The last compound gear before a servo's output carries 74 mN m at stall and turns at up to 280 rpm, greased, on a hardened 1.2 mm pin. Heights are in mm from the gear deck.

It rests on a plain plastic ring, 2 across, whose top is at 4.55, and is kept down by a cover face at 9.70.

- Driver: acetal pinion, 9 teeth, module 0.35, shift +0.45, thickened by 0.12, axis 6.75 away, teeth up to 6.70. Its wheel lies below, top at 4.25.
- Driven: steel wheel, 30 teeth, module 0.35, shift +0.2, thinned by 0.03, axis 7.00 away on the opposite side, face from 7.05 to 9.55. Its shaft's tail, 2.8 across, passes beside your wheel.

Steps: about 3.2:1 in, 3.3:1 out. Make it for 100,000 servos a year, and expect crashes.

The output side sets the material: 74 mN m on a 1.6 mm working radius is 46 N before losses, about 150 MPa at the root on a 2.5 mm face with a form factor of 0.35. No plain plastic bears that. Metal injection moulding gives wheel and pinion in one piece of 42CrMo4; the bore is drilled after sintering.

There is only about 0.6 mm between bore and pinion root, so no bush fits. The steel slides on the pin itself, hardened, phosphated and greased. The two tooth loads add to about 62 N, or 10 MPa over 5 mm of bore, at 0.02 m/s.

The wheel has 29 teeth and a 2.1 mm face, thinned by 0.16 mm: 0.12 in favour of the weaker acetal pinion, the rest for backlash. Its tips clear the output's tail by 0.2 mm. A recess underneath leaves a 0.6 mm web and saves steel; the 2.8 mm hub inside it rests on the ring.

CAD program (CadQuery, mm):

```python
"""Gear C. Hardened, phosphated and greased, it slides on its ground pin at 0.02 m/s, with 10 MPa at stall.

Origin: the middle of the wheel's underside, 4.6 above the gear deck; the driver lies toward -X, the output toward +X.
A_HUB_TOP, B_Z, C_Z, OUTPUT_Z and C_TOP count from the underside of the servo's case, 18.4 below the deck.
"""

from math import acos, cos, degrees, pi, radians, sin, tan
import cadquery as cq

DRAFT = 0.5
FIT = 0.1
GAP = FIT / 2  # on one side of a fit, and under a thrust face
PIN_PLAY = 0.05
FINE_LEAD_IN = 0.12  # on pins and thin walls
EDGE_R = 0.2
STAGE_3 = (0.35, 9, 29, 0.45, -0.15, 0.04, 0.12)
STAGE_4 = (0.35, 9, 30, 0.35, 0.2, 0.03, 0)
PRESSURE_ANGLE = 20
WHEEL_GAP = 0.35
A_HUB_TOP = 20.8
B_FACE = 1.5
C_FACE, C_HUB_D, C_RIM_D = 2.1, 2.8, 7.4
OUTPUT_FACE = 2.5
STEEL_WEB = 0.6
B_Z = A_HUB_TOP + WHEEL_GAP
C_Z = B_Z + B_FACE + WHEEL_GAP
OUTPUT_Z = C_Z + C_FACE + WHEEL_GAP
C_TOP = OUTPUT_Z + OUTPUT_FACE + GAP
CENTRE_PIN_D = 1.2


def lean(height):
    """How far a drafted wall leans in over that height."""
    return height * tan(radians(DRAFT))


def level(z):
    return cq.Workplane("XY", origin=(0, 0, z))


def polar(radius, angle):
    return radius * cos(radians(angle)), radius * sin(radians(angle))


def tip_radius(module, teeth, shift):
    return module * (teeth / 2 + 1 + shift)


def involute_teeth(z, module, teeth, shift, thinning, first):
    """Outline, at height z, of a spur gear whose first tooth points at that angle."""
    alpha = radians(PRESSURE_ANGLE)
    base, tip, root = module * teeth / 2 * cos(alpha), tip_radius(module, teeth, shift), module * (teeth / 2 - 1.25 + shift)
    at_pitch = (pi / 2 + 2 * shift * tan(alpha) - thinning / module) / teeth

    def half(radius):
        roll = acos(min(base / radius, 1))
        return degrees(at_pitch + tan(alpha) - alpha - tan(roll) + roll)

    heel, step = root + module / 4, 360 / teeth  # the rounded root begins where the mating tips end
    foot = max(base, heel)
    middle = (foot + tip) / 2
    outline = level(z).moveTo(*polar(heel, first - half(foot)))
    for angle in (first + k * step for k in range(teeth)):
        if foot > heel:
            outline = outline.lineTo(*polar(foot, angle - half(foot)))
        outline = (
            outline.threePointArc(polar(middle, angle - half(middle)), polar(tip, angle - half(tip)))
            .threePointArc(polar(tip, angle), polar(tip, angle + half(tip)))
            .threePointArc(polar(middle, angle + half(middle)), polar(foot, angle + half(foot)))
        )
        if foot > heel:
            outline = outline.lineTo(*polar(heel, angle + half(foot)))
        outline = outline.threePointArc(polar(root, angle + step / 2), polar(heel, angle + step - half(foot)))
    return outline.close()


def pinion_outline(z, stage, toward):
    """A stage's pinion, with a tooth toward its wheel."""
    module, teeth, _, shift, *_, given = stage
    return involute_teeth(z, module, teeth, shift, -given, toward)


def wheel_outline(z, stage, toward):
    """A stage's wheel, with a gap toward its pinion."""
    module, _, teeth, _, shift, backlash, given = stage
    return involute_teeth(z, module, teeth, shift, backlash + given, toward + 180 / teeth)


def web_recess(hub_d, rim_d, depth):
    """Cores a wheel out from below, down to its web."""
    return (
        cq.Workplane("XZ")
        .polyline([
            (hub_d / 2, 0),
            (rim_d / 2, 0),
            (rim_d / 2 - 4 * lean(depth), depth),
            (hub_d / 2 + 4 * lean(depth), depth),
        ])
        .close()
        .revolve(360, (0, 0, 0), (0, 1, 0))
        .edges(">Z")
        .fillet(EDGE_R)
    )


def compound_gear(driven, driving, toward, face, height):
    """The wheel of one stage under the pinion of the next; both mesh on the same side, or on opposite sides."""
    wheel = wheel_outline(0, driven, toward[0]).extrude(face)
    pinion = pinion_outline(face, driving, toward[1]).extrude(height - face)
    return wheel.union(pinion)


def running_bore(pin_d, mouth, top):
    """A bore with a 45 degree mouth at its lower end."""
    radius = (pin_d + PIN_PLAY) / 2
    return (
        cq.Workplane("XZ")
        .polyline([
            (0, mouth),
            (radius + FINE_LEAD_IN, mouth),
            (radius, mouth + FINE_LEAD_IN),
            (radius, top),
            (0, top),
        ])
        .close()
        .revolve(360, (0, 0, 0), (0, 1, 0))
    )


result = (
    compound_gear(STAGE_3, STAGE_4, (180, 0), C_FACE, C_TOP - C_Z)
    .cut(web_recess(C_HUB_D, C_RIM_D, C_FACE - STEEL_WEB))
    .cut(running_bore(CENTRE_PIN_D, 0, C_TOP - C_Z))
)
```
